- Joins a ball nut to the lift carriage of a spray boom.
- Datum: the screw's axis, and the face of the nut's flange, which bears on the part from below.
- Nut: body 36 mm in diameter and 41 mm long, above the flange; four M6 screws at ±16.6 mm both ways.
- Carriage: a 9.5 mm plate whose back lies 14 mm in front of the axis. A notch 64 mm wide is open round the nut. Four M6 screws come through at x ±43, 10 and 31 mm up.
- Room: a wall 23.9 mm behind the axis, guide blocks 63 mm to each side, a pleated cover 31 mm in front.
- Load: 300 N along the screw, 600 N at the peak.
- The nut must not be forced sideways off the screw.
- Closed mast, damp air; 30 a year.

The nut's body reaches 4 mm past the carriage's back, so the part has two levels. Wings 104 mm across lie against the carriage's back. Between them a 46 mm boss reaches forward through the notch, flush with the carriage's front. The rear face stands 22 mm behind the axis, 1.9 mm off the wall.

The bore is 36.6 mm. Its 0.3 mm of play all round lets the nut centre itself on the screw before its flange is tightened. Behind the bore, 3.7 mm of wall is left.

6061-T6 is strong enough for 600 N and resists damp. With 30 a year it is milled from a block, in two set-ups. The 8.5 mm radius between boss and wing suits a stout cutter and fits inside the notch. Threads are 12 mm deep for the nut and 13 mm for the wings, about two diameters, as aluminium needs.

The model, in build123d:

```python
"""Nut bracket. Its wings lie against the back of the carriage, and its boss reaches into the carriage's notch. The nut centres itself on the screw before its flange is tightened."""

import math
from collections import namedtuple
from build123d import *

THICK_SHEET = 1.9
PLATE_5, PLATE_6, PLATE_8, PLATE_10, PLATE_13, PLATE_19 = 4.76, 6.35, 7.94, 9.53, 12.7, 19.05
G14, G12 = 13.16, 20.96  # ISO 228 pipe threads G1/4 and G1/2
PITCH = {3: 0.5, 4: 0.7, 5: 0.8, 6: 1, 8: 1.25, 10: 1.5, 12: 1.75, 16: 2, G14: 1.337, G12: 1.814}
CORE = {3: 2.5, 4: 3.3, 5: 4.2, 6: 5, 8: 6.8, 10: 8.5, 12: 10.2, 16: 14, G14: 11.8, G12: 19}
CLEAR = {3: 3.4, 4: 4.5, 5: 5.5, 6: 6.6, 8: 9, 10: 11, 12: 13.5, 16: 17.5}
RIVET_NUT_D = {5: 7, 6: 9}
VENT = 6
LEFT, RIGHT, FRONT, BACK, UP, DOWN = (-1, 0, 0), (1, 0, 0), (0, -1, 0), (0, 1, 0), (0, 0, 1), (0, 0, -1)
SIDES = (-1, 1)
WIDTH, LENGTH, DECK_Z = 1550, 1650, 500
TUBE = 44.45
TUBE_WALL = 3
HALF_FRAME = WIDTH / 2 - THICK_SHEET
DECK_SEAM = 625
LEG_YS = (DECK_SEAM, 2 * DECK_SEAM - TUBE / 2)
BAY_YS = ((TUBE / 2 + LEG_YS[0]) / 2, sum(LEG_YS) / 2)
PAD_BOLTS = [(x, y) for x in (-38, 38) for y in (-48, 48)]
SKIRT_SCREW_YS = (130, 590, LENGTH - 590, LENGTH - 130)
SLEEVE_HOLE = 16
GAUGE = 1200
TRACK_PITCH = 60
SPROCKET_TEETH = 12
LUG_TOP = 30
PITCH_R = TRACK_PITCH * SPROCKET_TEETH / 2 / math.pi
SPROCKET_Z = PITCH_R + LUG_TOP
IDLER_Z = 175
BEAM = 50.8
FRAME_HALF = BEAM / 2 + PLATE_8
ROD_Z = 234
DRIVE_BOLTS = 76
SHAFT_D = 30
HUB_D = 50
HUB_FLANGE_THICK = 12
HUB_BOLT_R = 38
HUB_SCREW_AT = -33
HUB_BOLTS = [(HUB_BOLT_R * math.cos(math.radians(a)), HUB_BOLT_R * math.sin(math.radians(a))) for a in range(45, 360, 90)]
CHAIN_CENTRES = 252.2
GEAR_BOLT = 35.4
SWING_BOLT = 85
JACK_Y = 121
CASE_SIDE = [(-73, 30), (-27, 76), (CHAIN_CENTRES + 22, 45), (CHAIN_CENTRES + 47, 20)]  # height over the sprocket's axis, half width
CASE_FLANGE = 18
MAST_DEEP = 76.2
POST_WIDE = 25.4
POST_WALL = 2.1
SILL_TOP = 568
APRON_TOP = 660
CAP_SCREW = (MAST_DEEP / 2, 1538)
FOOT_TOP = DECK_Z + PLATE_6
MAST_BOLT_X, MAST_BOLT_YS = 100, (TUBE / 2, 115, 175)
BELLOWS_SCREW_X = 80
SPINE_Y = MAST_DEEP - PLATE_5
SEAT_Y = SPINE_Y - PLATE_8
SKIM_DEEP = 0.8
RAIL_X = 85
RAIL_PITCH = 60
RAIL_HOLES = [20 + RAIL_PITCH * k for k in range(14)]
RUNNER_HIGH = 30
RUNNER_HOLES = [(x, z) for x in (-16, 16) for z in (-18, 18)]
CARRIAGE_Y = SEAT_Y - RUNNER_HIGH - PLATE_10
CARRIAGE_HIGH = 200
CARRIAGE_TOP = 1305
LIFT_DOWN = 500
LIFT_UP = 100
CARRIAGE_Z = CARRIAGE_TOP - CARRIAGE_HIGH
RUNNERS = [(s * RAIL_X, z) for s in SIDES for z in (45, CARRIAGE_HIGH - 45)]
SCREW_Y = 47.5
NUT_D = 36
NUT_FLATS = 44
NUT_BODY = 41
NUT_BOLT = 16.6
NUT_AT = 17
NUT_FLOAT = 0.6
NUT_BOSS, WING_SPAN, WING_THREAD, WING_ROOT, WING_SCREWS = 46, 104, 13, 8.5, [(x, z) for x in (-43, 43) for z in (10, 31)]
BLOCK_HIGH = 25
BLOCK_FRONT, BLOCK_BACK, BLOCK_SCREW_X = CARRIAGE_Y - SCREW_Y, SPINE_Y + SKIM_DEEP - SCREW_Y, 29
PILLARS = [(x, y) for y in (-14.5, 14.5) for x in (-40, 40)]
COVER_SCREWS = [(x, y) for x in (-20, 20) for y in (-15, 15)]
STEPPER_HOLES = 47.14
LIMIT_X = 114
LIMIT_ZS = (CARRIAGE_Z - LIFT_DOWN + 8, CARRIAGE_TOP + LIFT_UP - 8)
BELLOWS_TAB = 18
BELLOWS_SCREW_Y = -8
BOOM = 31.75
BOOM_WALL = 2.4
BOOM_SCREWS = [(x, z) for x in (-50, 50) for z in (118, 142)]
SADDLE_Y = CARRIAGE_Y - PLATE_6 - TUBE / 2
HANGER = 22.225
HANGER_X = 140
HANGER_BOTTOM = 638
CROSS_ROD = 12.7
CROSS_ROD_Z = 686
CROSS_ROD_HOLE = 12.9
ROD_PIN = 3
CLAMP_WIDE, CLAMP_DEEP, CLAMP_HIGH, CLAMP_SCREWS = 38.1, 25.4, 50.8, [(x, z) for x in (-14, 14) for z in (-19, 19)]
PORT_DEEP = 10
TANK_WALL = 6
SUMP_DEEP = 30
OUTLET_D = 19
PIPE_Z = 561
MANIFOLD_LONG = 110
MANIFOLD_HIGH = 82.55
MANIFOLD_PORTS = (-26, 0, 26)
MANIFOLD_HOLES = [(-13, -16), (13, 16)]
PANEL_Y = 486
PANEL_Z = 720
Device = namedtuple("Device", "wide long high")  # a bought unit with a screw lug at each end, LUG long
LUG = 12
TRACK_DRIVER, TRACK_DRIVERS = Device(80, 130, 46), [(400, 662), (488, 662)]
LIFT_DRIVER, LIFT_DRIVER_AT = Device(70, 110, 34), (578, 662)
COMPUTER, COMPUTER_AT = Device(60, 80, 30), (545, 805)
SAFETY_RELAY, SAFETY_RELAY_AT = Device(22.5, 80, 72), (600, 805)
PANEL_DEVICES = [*[(TRACK_DRIVER, at) for at in TRACK_DRIVERS], (LIFT_DRIVER, LIFT_DRIVER_AT), (COMPUTER, COMPUTER_AT), (SAFETY_RELAY, SAFETY_RELAY_AT)]


def lug_holes(device):
    return [s * (device.long + LUG) / 2 for s in SIDES]


def square(side):
    return [(a * side / 2, b * side / 2) for a in SIDES for b in SIDES]


def edges_of(corners):
    return [(Vector(a), Vector(b)) for a, b in zip(corners, corners[1:] + corners[:1])]


def widened(corners, *by):
    """A counterclockwise polygon with its sides moved outward, by these amounts in turn."""
    sides = [((b - a).normalized(), by[k % len(by)]) for k, (a, b) in enumerate(edges_of(corners))]
    return [tuple(Vector(corner) + (u * q - v * p) / u.cross(v).Z)[:2] for corner, (u, p), (v, q) in zip(corners, sides[-1:] + sides, sides)]


CASE_CORNERS = [*[(z, -y) for z, y in CASE_SIDE], *CASE_SIDE[::-1]]
CASE_SCREWS = [tuple(a + (b - a) * ((k + 0.5) / count))[:2] for (a, b), count in zip(edges_of(widened(CASE_CORNERS, CASE_FLANGE / 2)), (1, 3, 1, 0) * 2) for k in range(count)]
DEVICE_SCREWS = [(y, z + v) for device, (y, z) in PANEL_DEVICES for v in lug_holes(device)]
APRON_SCREW_ZS = (SILL_TOP - 12, APRON_TOP - BELLOWS_TAB + 5)
CARRIAGE_SCREWS = {5: [(x + u, z + v) for x, z in RUNNERS for u, v in RUNNER_HOLES], 6: [(x, NUT_AT + z) for x, z in WING_SCREWS]}
Drilled = namedtuple("Drilled", "at along d depth thread thread_depth sink pitch", defaults=(0, 0, 0, 0))


def tapped(at, along, thread, depth, through=False):
    """A tapped hole; a blind one is drilled three pitches deeper than its thread."""
    return Drilled(at, along, CORE[thread], depth if through else depth + round(3 * PITCH[thread], 1), thread, depth, pitch=PITCH[thread])


def pipe_port(at, along, thread, depth, thread_depth):
    return Drilled(at, along, CORE[thread], depth, thread, thread_depth, pitch=PITCH[thread])


def sunk(at, along, screw, depth, below=0):
    """A through hole for an ISO 10642 head that lies so far below the face."""
    return Drilled(at, along, CLEAR[screw], depth, sink=round(2.24 * screw + 0.1 + 2 * below, 1))


def vent(size, wall):
    return Drilled((0, 0, -size / 2), UP, VENT, wall)


DRILLED = {
    "Side rail": [Drilled((TUBE / 2, y - LENGTH / 2, 0), LEFT, RIVET_NUT_D[6], TUBE_WALL) for y in SKIRT_SCREW_YS],
    "Front tube": [Drilled((s * MAST_BOLT_X, 0, TUBE / 2), DOWN, SLEEVE_HOLE, TUBE) for s in SIDES],
    "Cross tube": [vent(TUBE, TUBE_WALL)],
    "Stringer": [vent(TUBE, TUBE_WALL)],
    "Mast stringer": [Drilled((0, y - BAY_YS[0], TUBE / 2), DOWN, SLEEVE_HOLE, TUBE) for y in MAST_BOLT_YS[1:]],
    "Frame pad": [tapped((x, y, PLATE_13), DOWN, 12, PLATE_13, True) for x, y in PAD_BOLTS],
    "Stub": [vent(TUBE, TUBE_WALL)],
    "Drive stub": [vent(TUBE, TUBE_WALL)],
    "Drive pad": [tapped((PLATE_13 / 2, y, z), LEFT, 12, PLATE_13, True) for y, z in square(DRIVE_BOLTS)],
    "Drive plate": [tapped((PLATE_8 / 2, y, SPROCKET_Z + z), LEFT, 6, PLATE_8, True) for z, y in CASE_SCREWS],
    "Swing plate": [*[sunk((x, y, -PLATE_10), UP, 8, PLATE_10, 0.3) for x, y in square(2 * GEAR_BOLT)], *[tapped((0, s * SWING_BOLT, -PLATE_10), UP, 12, PLATE_10, True) for s in SIDES]],
    "Jack lug": [tapped((0, JACK_Y, PLATE_13), DOWN, 10, PLATE_13, True)],
    "Skirt stay": [tapped((0, 0, HALF_FRAME - GAUGE / 2 - FRAME_HALF), DOWN, 8, 18)],
    "Yoke": [tapped((0, 0, ROD_Z - IDLER_Z), BACK, 16, PLATE_19, True)],
    "Spring lug": [Drilled((0, 0, ROD_Z - IDLER_Z - BEAM / 2), BACK, CLEAR[16], PLATE_19)],
    "Sprocket": [Drilled((x, y, PLATE_19 / 2), DOWN, CLEAR[10], PLATE_19) for x, y in HUB_BOLTS],
    "Sprocket hub": [*[tapped((x, y, -PLATE_19 / 2), DOWN, 10, HUB_FLANGE_THICK, True) for x, y in HUB_BOLTS],
                     tapped((HUB_D / 2, 0, HUB_SCREW_AT), LEFT, 6, HUB_D / 2 - SHAFT_D / 2 + 1, True)],
    "Post": [Drilled((POST_WIDE / 2, CAP_SCREW[0] - MAST_DEEP / 2, CAP_SCREW[1] - FOOT_TOP), LEFT, RIVET_NUT_D[5], POST_WALL), Drilled((-POST_WIDE / 2, 0, 10), RIGHT, VENT, POST_WALL)],
    "Spine": [Drilled((LIMIT_X, 0, z), BACK, 7, PLATE_5, 8, PLATE_5, pitch=1) for z in LIMIT_ZS],  # M8 x 1
    "Rail seat": [tapped((0, 0, z), BACK, 5, PLATE_8, True) for z in RAIL_HOLES],
    "Sill": [sunk((s * BELLOWS_SCREW_X, 0, APRON_SCREW_ZS[0]), BACK, 4, PLATE_5) for s in SIDES],
    "Head strip": [tapped((s * BELLOWS_SCREW_X, 0, BELLOWS_TAB - 5), BACK, 4, PLATE_5, True) for s in SIDES],
    "Bearing block": [*[tapped((x, y, BLOCK_HIGH), DOWN, 6, BLOCK_HIGH, True) for x, y in PILLARS], *[tapped((x, y, BLOCK_HIGH), DOWN, 4, 9) for x, y in COVER_SCREWS],
                      *[tapped((s * BLOCK_SCREW_X, BLOCK_BACK, BLOCK_HIGH / 2), FRONT, 6, 14) for s in SIDES]],
    "Motor plate": [*[tapped((x, y, PLATE_10), DOWN, 4, PLATE_10, True) for x, y in square(STEPPER_HOLES)], *[Drilled((x, y, PLATE_10), DOWN, CLEAR[6], PLATE_10) for x, y in PILLARS]],
    "Carriage": [*[Drilled((x, 0, z), BACK, CLEAR[screw], PLATE_10) for screw, points in CARRIAGE_SCREWS.items() for x, z in points],
                 *[tapped((x, 0, z), BACK, 6, PLATE_10, True) for x, z in BOOM_SCREWS]],
    "Nut bracket": [*[tapped((x, y, 0), UP, 6, 12) for x, y in square(2 * NUT_BOLT)], *[tapped((x, BLOCK_FRONT + PLATE_10, z), BACK, 6, WING_THREAD) for x, z in WING_SCREWS]],
    "Boom plate": [sunk((x, 0, z), BACK, 6, PLATE_6) for x, z in BOOM_SCREWS],
    "Saddle": [tapped((s * BELLOWS_SCREW_X, BELLOWS_SCREW_Y - SADDLE_Y, t * TUBE / 2), (0, 0, -t), 3, TUBE_WALL, True) for s in SIDES for t in SIDES],
    "Neck": [Drilled((0, 0, -BOOM / 2), UP, 3, BOOM_WALL)],
    "Hanger": [Drilled((HANGER / 2, 0, CROSS_ROD_Z - HANGER_BOTTOM), LEFT, CROSS_ROD_HOLE, HANGER), Drilled((0, -HANGER / 2, CROSS_ROD_Z - HANGER_BOTTOM), BACK, ROD_PIN, HANGER)],
    "Cross rod": [Drilled((s * HANGER_X, -CROSS_ROD / 2, 0), BACK, ROD_PIN, CROSS_ROD) for s in SIDES],
    "Boom block": [*[Drilled((x, -CLAMP_DEEP / 2, z), BACK, CLEAR[4], CLAMP_DEEP) for x, z in CLAMP_SCREWS], pipe_port((0, 0, -CLAMP_HIGH / 2), UP, G14, CLAMP_HIGH / 2, PORT_DEEP),
                   *[pipe_port((s * CLAMP_WIDE / 2, 0, 0), (-s, 0, 0), G14, CLAMP_WIDE / 2, PORT_DEEP) for s in SIDES]],
    "Back plate": [tapped((x, 0, z), BACK, 4, PLATE_8, True) for x, z in CLAMP_SCREWS],
    **{name: [Drilled((0, 0, -SUMP_DEEP), UP, OUTLET_D, TANK_WALL)] for name in ("Tank left", "Tank right")},
    "Manifold": [*[pipe_port((s * MANIFOLD_LONG / 2, 0, PIPE_Z - DECK_Z), (-s, 0, 0), G12, MANIFOLD_LONG / 2, 13) for s in SIDES],
                 *[pipe_port((x, 0, MANIFOLD_HIGH), DOWN, G14, DECK_Z + MANIFOLD_HIGH - PIPE_Z, PORT_DEEP) for x in MANIFOLD_PORTS],
                 *[Drilled((x, y, z), way, CLEAR[6], MANIFOLD_HIGH / 2) for z, way in ((MANIFOLD_HIGH, DOWN), (0, UP)) for x, y in MANIFOLD_HOLES]],
    "Heat plate": [tapped((PLATE_5, y - PANEL_Y, z - PANEL_Z), LEFT, 4, PLATE_5, True) for y, z in DEVICE_SCREWS],
}
ON = (Align.CENTER, Align.CENTER, Align.MIN)
FRONT_VIEW = Plane.XZ  # sketch x, z; a negative extrusion goes to the rear
SIDE_VIEW = Plane.YZ  # sketch y, z


def spot(x, y, z, way=UP, across=None):
    """A place whose z points along way."""
    return Plane((x, y, z), x_dir=across or (UP if way[0] else RIGHT), z_dir=way).location


def barrel(at, way, d, long, mode=Mode.ADD):
    with Locations(spot(*at, way)):
        Cylinder(d / 2, long, align=ON, mode=mode)


def bore(at, way, d, long):
    barrel(at, way, d, long, Mode.SUBTRACT)


def drill(name):
    """The holes of that piece in DRILLED."""
    for hole in DRILLED[name]:
        if hole.thread_depth < hole.depth:
            bore(hole.at, hole.along, hole.d, hole.depth)
        if hole.thread:
            bore(hole.at, hole.along, hole.thread, hole.thread_depth)
        if hole.sink:
            with Locations(spot(*hole.at, hole.along)):
                Cone(hole.sink / 2, hole.d / 2, (hole.sink - hole.d) / 2, align=ON, mode=Mode.SUBTRACT)


def outline(points, radius=0):
    """A polygon; a third number at a corner is its own radius."""
    corners = [p[:2] for p in points]
    turn = sum(a[0] * b[1] - a[1] * b[0] for a, b in zip(corners, corners[1:] + corners[:1]))
    with BuildSketch() as sketch:
        Polygon(*(corners if turn > 0 else corners[::-1]), align=None)
        for u, v, *own in points:
            if r := (own[0] if own else radius):
                fillet(sketch.vertices().sort_by_distance((u, v, 0))[0], r)
    return sketch.sketch


def prism(section, axis, start, end, mode=Mode.ADD):
    """A section, drawn in the side ("x"), front ("y") or top ("z") view, from start to end along that axis."""
    plane, way = {"x": (SIDE_VIEW, Vector(RIGHT)), "y": (FRONT_VIEW, Vector(BACK)), "z": (Plane.XY, Vector(UP))}[axis]
    extrude(Location(way * start) * (plane * section), end - start, dir=way, mode=mode)


wing = BLOCK_FRONT + PLATE_10
flank = [(NUT_BOSS / 2, BLOCK_FRONT, 1), (NUT_BOSS / 2, wing, WING_ROOT), (WING_SPAN / 2, wing, 1), (WING_SPAN / 2, NUT_FLATS / 2, 2)]
with BuildPart() as bracket:
    prism(outline([*flank, *[(-x, *rest) for x, *rest in flank[::-1]]]), "z", 0, NUT_BODY)
    bore((0, 0, 0), UP, NUT_D + NUT_FLOAT, NUT_BODY)
    drill("Nut bracket")

result = bracket.part
```
